We need the lower half of a small gearbox that turns a suction robot's wheel. Datum: output axis, z = 0 on the deck it stands on, z up.
- Deck: 2 mm thick, O-ring in a 22.4 mm bore through it, on a 1.4 mm rim below with a 20.4 mm hole; 2.4 mm pin at (-31.5, 0); 2.9 mm screws at (-16, ±38.5) and (17, ±34.5).
- Two bearings 8 x 16 x 5, spaced 2.5 mm, from z -10.9 to 1.6, pushed up by 31 N.
- Output gear: 49.3 mm across, z 2.8 to 9.8; web underside z 4.2 from R6.8 to R20. If a pull on the wheel shifts the bearings down, the gear must stop within 0.3 mm.
- Pinion: 14.7 mm across, from z 2.6, on a 4 mm pin at (28.3, -10).
- Upper half: joint at z 10.3, located by a rim of R26.3 that reaches 1.3 mm into this half's pocket on the side away from the pin; outline R28 on the axis, R16.8 on the pin, and a box x 10.9 to 41.8, y -9 to 20.4; 2.2 mm screws at (-22, -22), (18, 24.5), (46.5, -18.5).
- 1.5 N m reversing, 62 N at the teeth; grease.
- 120,000 a year.

Tooth force and thrust meet in this piece, and the two bearings must line up. Glass-filled nylon is stiffer than plain nylon at the same 1.6 mm wall and moulds the pocket, ears and screw lugs in one shot.

Both bearings share one seat in a 20 mm boss that hangs through the deck. It is moulded undersize and bored in one pass from below, to 15.94 mm for a light press, so draft and shrinkage don't tilt the shaft. The thrust pushes the upper bearing against a shoulder with a 14.4 mm bore, which touches only the outer ring.

The shoulder rises to z 4.0, 0.2 mm under the gear's web. When someone pulls the wheel, the gear lands there and the press fit isn't relied on.

A short post carries the pinion's pin in a 4.06 mm through hole; the deck closes it below. The boss has slight draft and a chamfered foot, which leads it into the O-ring. The joint screws have holes 7.5 mm deep.

CAD program (OpenSCAD, mm):

```openscad
// Gear case.

$fn = 96;
eps = 0.01;

ROOT_R = 0.5;
DRAFT = 1;
RIB_DRAFT = 0.6;
EAR_R = 3.8;
DRIVE_EARS = [for (p = [[-16, 38.5], [17, 34.5]], side = [-1, 1]) [p.x, side * p.y]];
DRIVE_PIN = -31.5;  // clocks the gear case
MODULE = 1;
GEAR_TEETH = 48;
PINION_TEETH = 12;
PIN_ANGLE = -19.5;
PIN_DISTANCE = MODULE * (GEAR_TEETH + PINION_TEETH) / 2;
PIN = PIN_DISTANCE * [cos(PIN_ANGLE), sin(PIN_ANGLE)];
CASE_WALL = 1.6;
CASE_H = 10.3;
CASE_R = 28;
TOWER_R = 16.8;
TOWER_END = 41.8;
TOWER_SIDE = 20.4;
TOWER_CORNER_R = 2.6;
TOWER_FILLET_R = 1.5;
CASE_SCREWS = [[-22, -22], [18, 24.5], [46.5, -18.5]];
BEARING = [8, 16, 5];
SEAT_GRIP = 0.06;
SPACER_L = 2.5;
BEARINGS_Z = [CASE_WALL - 2 * BEARING[2] - SPACER_L, CASE_WALL - BEARING[2]];
BEARING_BOSS_D = 20;
SHOULDER_BORE = 14.4;
SHAFT_FLOAT = 0.2;
PIN_D = 4;
GEAR_WEB = [4.2, 7];
SHOULDER_T = GEAR_WEB[0] - SHAFT_FLOAT - CASE_WALL;
PINION_FROM = 2.6;
SCREW = 2.9;
SMALL_SCREW = 2.2;
CASE_SCREW_ROOTS = [[0, 0], [14, 10], PIN];

// Centres of the fillets in the outline's three inner corners
GEAR_REACH = CASE_R + TOWER_FILLET_R;
PIN_REACH = TOWER_R + TOWER_FILLET_R;
low_angle = PIN_ANGLE - acos((pow(PIN_DISTANCE, 2) + pow(GEAR_REACH, 2) - pow(PIN_REACH, 2))
                             / (2 * PIN_DISTANCE * GEAR_REACH));
LOW = GEAR_REACH * [cos(low_angle), sin(low_angle)];
END_X = TOWER_END + TOWER_FILLET_R;
END = [END_X, PIN.y + sqrt(pow(PIN_REACH, 2) - pow(END_X - PIN.x, 2))];
SIDE_Y = TOWER_SIDE + TOWER_FILLET_R;
SIDE = [sqrt(pow(GEAR_REACH, 2) - pow(SIDE_Y, 2)), SIDE_Y];

side_angle = atan2(SIDE.y, SIDE.x);
pin_from = 360 + atan2(LOW.y - PIN.y, LOW.x - PIN.x);
pin_to = 360 + atan2(END.y - PIN.y, END.x - PIN.x);

// The outline round the output gear, the pinion's pin and the box beside it, as arcs:
// centre, radius (negative for inner corners), outward direction from and to, 1 if a straight follows
CASE_ARCS = [
    [[0, 0], CASE_R, side_angle, low_angle + 360, 0],
    [LOW, -TOWER_FILLET_R, low_angle + 360, pin_from, 0],
    [PIN, TOWER_R, pin_from, pin_to, 0],
    [END, -TOWER_FILLET_R, pin_to, 360, 1],
    [[TOWER_END - TOWER_CORNER_R, TOWER_SIDE - TOWER_CORNER_R], TOWER_CORNER_R, 360, 450, 1],
    [SIDE, -TOWER_FILLET_R, 450, 360 + side_angle, 0]
];

function case_plan(inset, z) = [
    for (arc = CASE_ARCS)
        let (steps = ceil(abs(arc[3] - arc[2]) / 2))
        for (k = [0 : steps - 1 + arc[4]])
            let (a = arc[2] + (arc[3] - arc[2]) * k / steps, r = arc[1] - inset)
            [arc[0].x + r * cos(a), arc[0].y + r * sin(a), z]
];

// A body through the case's outline at each [z, inset], from the bottom up.
module case_body(levels) {
    rings = [for (l = levels) case_plan(l[1], l[0])];
    n = len(rings[0]);
    top = len(rings) - 1;
    polyhedron(
        points = [for (ring = rings) each ring],
        faces = [
            [for (j = [0 : n - 1]) j],
            [for (j = [n - 1 : -1 : 0]) top * n + j],
            for (k = [0 : top - 1], j = [0 : n - 1])
                let (i = (j + 1) % n)
                [k * n + j, (k + 1) * n + j, (k + 1) * n + i, k * n + i]
        ],
        convexity = 6
    );
}

// The room inside the case, with a rounded edge round its floor.
module pocket() {
    slope = tan(RIB_DRAFT);
    centre_z = CASE_WALL + ROOT_R;
    centre_inset = CASE_WALL + (CASE_H - centre_z) * slope + ROOT_R / cos(RIB_DRAFT);
    steps = 12;
    case_body([
        for (k = [0 : steps])
            let (a = 90 + (RIB_DRAFT - 90) * k / steps)
            [centre_z - ROOT_R * sin(a), centre_inset - ROOT_R * cos(a)],
        [CASE_H + eps, CASE_WALL - eps * slope]
    ]);
}

// A boss that is d across at its free end, where its edge can be chamfered.
module post(d, root, end, draft = DRAFT, edge = 0) {
    way = sign(root - end);
    root_r = d / 2 + abs(end - root) * tan(draft);
    rotate_extrude()
        polygon([
            [0, root + way * eps],
            [root_r, root + way * eps],
            [root_r, root],
            if (edge > 0) [d / 2 + edge * tan(draft), end + way * edge],
            [d / 2 - edge, end],
            [0, end]
        ]);
}

// A hole with a lead-in at its mouth.
module bore(d, mouth, floor, lead = 0.3, draft = 0) {
    way = sign(floor - mouth);
    rotate_extrude()
        polygon([
            [0, mouth - way * eps],
            [d / 2 + lead, mouth - way * eps],
            [d / 2 + lead, mouth],
            [d / 2, mouth + way * lead],
            [d / 2 - abs(floor - mouth) * tan(draft), floor],
            [0, floor]
        ]);
}

// The hole for a thread-forming screw.
module pilot(screw, mouth, floor, share = 0.82) {
    bore(round(share * screw * 10) / 10, mouth, floor, draft = RIB_DRAFT);
}

// An ear of radius r at point, joined to the body that lies toward another point.
module lug(point, toward, r, h, draft = 0) {
    way = (toward - point) / norm(toward - point);
    hull()
        for (p = [point, point + 12 * way])
            translate([p.x, p.y, 0])
                cylinder(h = h, r1 = r, r2 = r - h * tan(draft));
}

module shell() {
    difference() {
        union() {
            case_body([[0, 0], [CASE_H, CASE_H * tan(RIB_DRAFT)]]);
            for (ear = DRIVE_EARS)
                lug(ear, [0, 0], EAR_R, CASE_WALL);
            lug([DRIVE_PIN, 0], [0, 0], 2.8, CASE_WALL);
            for (i = [0 : len(CASE_SCREWS) - 1])
                lug(CASE_SCREWS[i], CASE_SCREW_ROOTS[i], 2.7, CASE_H, RIB_DRAFT);
        }
        pocket();
    }
}

module gear_case() {
    difference() {
        union() {
            shell();
            post(BEARING_BOSS_D - 0.2, 0, BEARINGS_Z[0], RIB_DRAFT, edge = 0.5);
            // One seat takes both bearings; the suction pushes them against its shoulder, whose top stops the gear when the wheel is pulled
            post(BEARING_BOSS_D - 0.6, CASE_WALL, CASE_WALL + SHOULDER_T);
            translate([PIN.x, PIN.y, 0])
                post(8, CASE_WALL, PINION_FROM - 0.1);
        }
        bore(BEARING[1] - SEAT_GRIP, BEARINGS_Z[0], CASE_WALL);
        cylinder(h = CASE_H, d = SHOULDER_BORE);
        translate([PIN.x, PIN.y, 0])
            bore(PIN_D + 0.06, PINION_FROM - 0.1, -eps);
        for (ear = DRIVE_EARS)
            translate([ear.x, ear.y, -eps])
                cylinder(h = CASE_WALL + 2 * eps, r = SCREW / 2 + 0.2);
        translate([DRIVE_PIN, 0, 0])
            bore(2.6, 0, CASE_WALL + eps);
        for (screw = CASE_SCREWS)
            translate([screw.x, screw.y, 0])
                pilot(SMALL_SCREW, CASE_H, CASE_H - 7.5, 0.86);
    }
}

gear_case();
```
